- Conducts phase L1 from the plug jaw of a tap-off box to its fuse jaw: 530 A continuous, in air at 65 °C.
- Datum: plug jaw centre; distances run left, toward the fuse.
- The fuse jaw is 182 mm left and 40 mm higher. Each jaw is two fingers, 32 mm wide and 10 mm apart at the root, held by two M6 bolts 10 mm in front of and behind the centre.
- The next phase's plug jaw is 42 mm below.
- Slotted plastic walls: at 38 to 42 mm, slot 11.9 mm at the link's front edge, 11.0 mm at its rear edge; at 152 mm and the fuse jaw's height, slot 12.6 mm at its mouth, 10.6 mm at the link's rear edge.
- Supports, 20 mm behind the jaw bolts' centre and at the fuse jaw's height: an M6 post at 110 mm, and a plastic base with M5 screws at 166 and 191 mm.
- Plugging on pushes the plug jaw toward the door with up to about 65 N (estimate).
- Between the plastic walls a finger can reach it with the door open, and it stays live with the switch off.
- 500 a year.

The link must step 40 mm sideways between two jaws and carry 530 A in warm air. I use ETP copper bar, 40 x 10 mm: 530 / 400 = 1.3 A/mm², or about 3 W of loss.

The bar stands on edge. At 42 mm pitch that leaves 32 mm to the next phase; laid flat, it would leave 2. On edge, the step also bends across the 10 mm thickness, the easy way.

Two 45 degree bends make the step, with an inside radius of 15 mm, so the outer skin stretches by 10 / 40 = 25%. They lie between 46 and 102 mm from the plug jaw, clear of the slotted wall and of the post's thread.

The rear edge has two M5 threads and one M6, each 16 mm deep. The M6 post takes the plug's push, which would otherwise pry at two screws only 25 mm apart in plastic.

The bar is sawn, bent, drilled, tapped and tinned. Epoxy then covers all but the joints, because the middle can be touched. At 152 mm the slot leaves (10.6 - 10) / 2 = 0.3 mm a side at the rear edge, which the coat can fill. So the epoxy must end less than 1 mm short of that wall, a gap too narrow for a finger, and the bar stays tinned from there to the fuse jaw.

The model, in build123d:

```python
"""Feed link L1. x runs right, y up, z toward the door; the plug jaw's centre is at (290, 84, 0)."""

from math import radians, tan
from build123d import *

M6_HOLE = 6.6
BAR_H = 40
BAR_T = 10
BAR_R = 15
PLUG_X, PLUG_PITCH, EARTH_LEAD, CRANK_X = 290, 42, 5, 236
PLUGS = [(PLUG_PITCH * (2 - i), EARTH_LEAD * (i == 4)) for i in range(5)]  # y and lead of L1, L2, L3, N, PE
FUSE_X, FUSE_Y, POLE_PITCH = 44, PLUG_PITCH, 82
POLES = (POLE_PITCH, 0, -POLE_PITCH)
PHASES_Y = [FUSE_Y + y for y in POLES]
NEUTRAL_Y, EARTH_Y, BAR_END, NEUTRAL_END = -108, -149, -166, -60
TERMINAL_D = 13.5
TAP_DEPTH = 16
FEED_POST_X = 180  # holds each feed link against the push of the outlet's tab
FINGER_W = 32
JAW_BOLTS = (-10, 10)
FEED_JAW = 64
LINK_SCREWS = (-72, 55, 80)


def holes(d, places=((0, 0),), z=(-300, 300), plane=Plane.XY):
    with Locations(*[plane.location * Pos(x, y, sum(z) / 2) for x, y in places]):
        Cylinder(d / 2, abs(z[1] - z[0]), mode=Mode.SUBTRACT)


def folded(plane, points, t, width, r=None):
    """A strip bent along its middle line, with an inside radius of one thickness unless given."""
    points = [plane.from_local_coords(p) for p in points]
    with BuildLine() as path:
        here = points[0]
        for corner, following in zip(points[1:], points[2:]):
            into, out = (corner - here).normalized(), (following - corner).normalized()
            setback = ((r or t) + t / 2) * tan(radians(into.get_angle(out)) / 2)
            Line(here, corner - into * setback)
            here = corner + out * setback
            TangentArc(corner - into * setback, here, tangent=into)
        Line(here, points[-1])
    with BuildSketch(Plane(points[0], x_dir=plane.z_dir, z_dir=points[1] - points[0])) as section:
        Rectangle(width, t)
    sweep(section.sketch, path.wire())


def link_path(pole):
    """The middle line of L1, L2, L3, N or PE from its plug jaw, cranked at 45 degrees."""
    plug, y = PLUGS[pole][0], (PHASES_Y + [NEUTRAL_Y, EARTH_Y])[pole]
    end = (3 * [FUSE_X + FEED_JAW - FINGER_W / 2] + [NEUTRAL_END, BAR_END])[pole]
    return [(PLUG_X + FINGER_W / 2, plug), *([(CRANK_X, plug), (CRANK_X - abs(y - plug), y)] if y != plug else []), (end, y)]


def link(path, jaws, under, tap=None):
    """A bar 40 x 10 on edge. under: thread and x of the holes in its rear edge; tap: x of a lead's screw, on a bar with a terminal."""
    end, y = path[-1]
    with BuildPart() as bar:
        folded(Plane.XY, path, BAR_T, BAR_H, BAR_R)
        holes(M6_HOLE, [(x, z) for x in jaws for z in JAW_BOLTS], plane=Plane.XZ)
        for d, x in under:
            holes(d, [(x, y)], (-BAR_H / 2, TAP_DEPTH - BAR_H / 2))
        if tap is not None:
            holes(5, [(tap, y)], (BAR_H / 2 - TAP_DEPTH, BAR_H / 2))
            holes(TERMINAL_D, [(end + BAR_H / 2, 0)], plane=Plane.XZ)  # DIN 43673 bar end 40
    return bar.part


pole = 0

result = link(link_path(pole), (PLUG_X, FUSE_X + FEED_JAW), [(5, FUSE_X + x) for x in LINK_SCREWS[1:]] + [(6, FEED_POST_X)])
```
